600 a year of the moving iron for a pulling solenoid. It slides 30 mm inside two pole bores of 46.8 mm and must never touch them. Datum is the front stop.

The rear stop is at 107 mm. The iron is fixed to an 11.97 mm rod that runs in its own bushes. The rod has a 16 mm collar from 11.5 to 14.5 mm, which pushes rearward on the iron when a 4 kg load lands, and a 5 mm cross hole at 22 mm for a pin 40 mm long. A fixed bearing boss, 22 mm across, reaches 9 mm past the datum at rest.

A return spring, 16.5 mm outside, presses between the iron and the rear stop. It needs 60 mm with the rod out and 30 mm with it in. The machine may pull the rod outward with 300 N.

The stops and the stroke give the length: 107 less 30 is 77 mm. The material is soft 11SMnPb30, turned. Outside, pole face and reamed bore are cut in one chucking, so the 46 mm outside keeps an even 0.4 mm gap in the poles.

In front, a recess 24 mm wide and 14.5 mm deep swallows the fixed boss and the rod's collar. The collar sits on its floor and spreads the landing push. At rest, 2.5 mm remains between collar and boss.

At the rear, a pocket 18 mm wide and 30 mm deep holds the spring, which fits wholly inside it when the rod is in. The 32.5 mm of 12 mm bore between the two recesses is bonded to the rod, and the 5 mm pin crosses it at 22 mm. The pin is shorter than the diameter, so its ends stay 3 mm below the surface.

CAD program (FreeCAD, mm):

```python
"""Armature."""

import math
import FreeCAD as App
import Part
from FreeCAD import Vector

EDGE = 0.5  # edge break and small lead-in
ROD_D = 12  # the reamed bore, for the 11.97 rod
ARMATURE_D = 46
ARMATURE_L = 77
BOSS_ROOM_D = 24  # for the cover's boss and the rod's collar
BOSS_ROOM_L = 14.5
POCKET_D = 18
POCKET_L = 30
PIN_D = 5
PIN_AT = 22


def round_piece(x, diameter, length):
    """A cylinder along the X axis, starting at x."""
    return Part.makeCylinder(diameter / 2, length, Vector(x, 0, 0), Vector(1, 0, 0))


def rims(piece, *places):
    """The circular edges of a round piece at places given as (x, diameter)."""
    return [edge for edge in piece.Edges if isinstance(edge.Curve, Part.Circle)
            and any(math.dist((edge.Curve.Center.x, 2 * edge.Curve.Radius), place) < 0.001 for place in places)]


spring_floor = ARMATURE_L - POCKET_L
armature = round_piece(0, ARMATURE_D, ARMATURE_L)
armature = armature.cut(round_piece(0, ROD_D, ARMATURE_L))
armature = armature.cut(round_piece(0, BOSS_ROOM_D, BOSS_ROOM_L))
armature = armature.cut(round_piece(spring_floor, POCKET_D, POCKET_L))
armature = armature.makeChamfer(EDGE, rims(armature, (BOSS_ROOM_L, ROD_D), (0, BOSS_ROOM_D), (0, ARMATURE_D),
                                           (ARMATURE_L, ARMATURE_D), (ARMATURE_L, POCKET_D)))
armature = armature.cut(Part.makeCylinder(PIN_D / 2, ARMATURE_D + 2, Vector(PIN_AT, 0, -ARMATURE_D / 2 - 1)))

result = armature
Part.show(result)
```
